In a 25.01 mm air cylinder bore, this piece carries the seal, locates a ring magnet and holds the rod; the design uses 10,000 a year. Its front face lies on a flat disc, and from that face a 6.97 mm rod tail runs back 11 mm, with its last 2 mm to be riveted outward. The magnet, 24 x 16 x 4 mm, and a 7 x 1.5 O-ring round the tail both lie against the disc, and a 25 x 18 x 2.8 seal must fit behind the magnet. Air pushes it with 344 N forwards and 264 N backwards, and it also steadies the rod with up to 75 N sideways in the greased bore.

The magnet, the seal and the rivet each want their own step along 11 mm, so I turn the piece from 6061-T6 bar, with hub, lands, groove and bore in one chucking.

The hub is 15.8 mm in diameter and 4.2 long, so the magnet is located but never clamped. A recess of 9.3 x 2 mm in its face squeezes the O-ring by 22% on the tail. Behind the hub the body is 24.9 mm, with a seal groove 3.3 wide down to 18 mm.

The 7 mm hole ends in a 60° countersink, 2 deep and 9.3 wide. The riveted tail bears there on about 30 mm², so 264 N gives 9 MPa.

The lands on both sides of the groove take the side load: 75 N over 2.9 x 24.9 mm is 1.0 MPa. These 11 mm leave no room for a wear ring, so lasting wear must be tested.

CAD program (CadQuery, mm):

```python
"""Piston A. Carries the magnet on its hub, the O-ring in it and the seal in its groove; the rod is riveted into its countersink."""

from math import radians, tan
import cadquery as cq

BORE = 25
EDGE = 0.3  # broken edges
LEAD_ANGLE = 30
TAIL = 7
TAIL_GLAND = 9.3
TAIL_GLAND_L = 2
PISTON_SEAL_ID = 18
MAGNET_ID = 16
MAGNET_T = 4
PISTON_A_D = BORE - 0.1
PISTON_A_L = 11
HUB_D, HUB_L = MAGNET_ID - 0.2, MAGNET_T + 0.2
SEAL_GROOVE_AT, SEAL_GROOVE_W = 6, 3.3
FLARE_L = 2
FLARE_D = TAIL + 2 * FLARE_L * tan(radians(LEAD_ANGLE))

seal_groove = (
    cq.Workplane("XY", origin=(0, 0, SEAL_GROOVE_AT))
    .circle(BORE / 2)
    .circle(PISTON_SEAL_ID / 2)
    .extrude(SEAL_GROOVE_W)
)

piston = (
    cq.Workplane("XY")
    .circle(HUB_D / 2)
    .extrude(HUB_L)
    .faces(">Z")
    .workplane()
    .circle(PISTON_A_D / 2)
    .extrude(PISTON_A_L - HUB_L)
    .faces(">Z")
    .workplane()
    .cskHole(TAIL, FLARE_D, 2 * LEAD_ANGLE)
    .faces("<Z")
    .workplane()
    .circle(TAIL_GLAND / 2)
    .cutBlind(-TAIL_GLAND_L)
    .edges(cq.selectors.StringSyntaxSelector("<Z") + cq.selectors.RadiusNthSelector(-1))
    .chamfer(EDGE)
    .cut(seal_groove)
)

result = piston
```
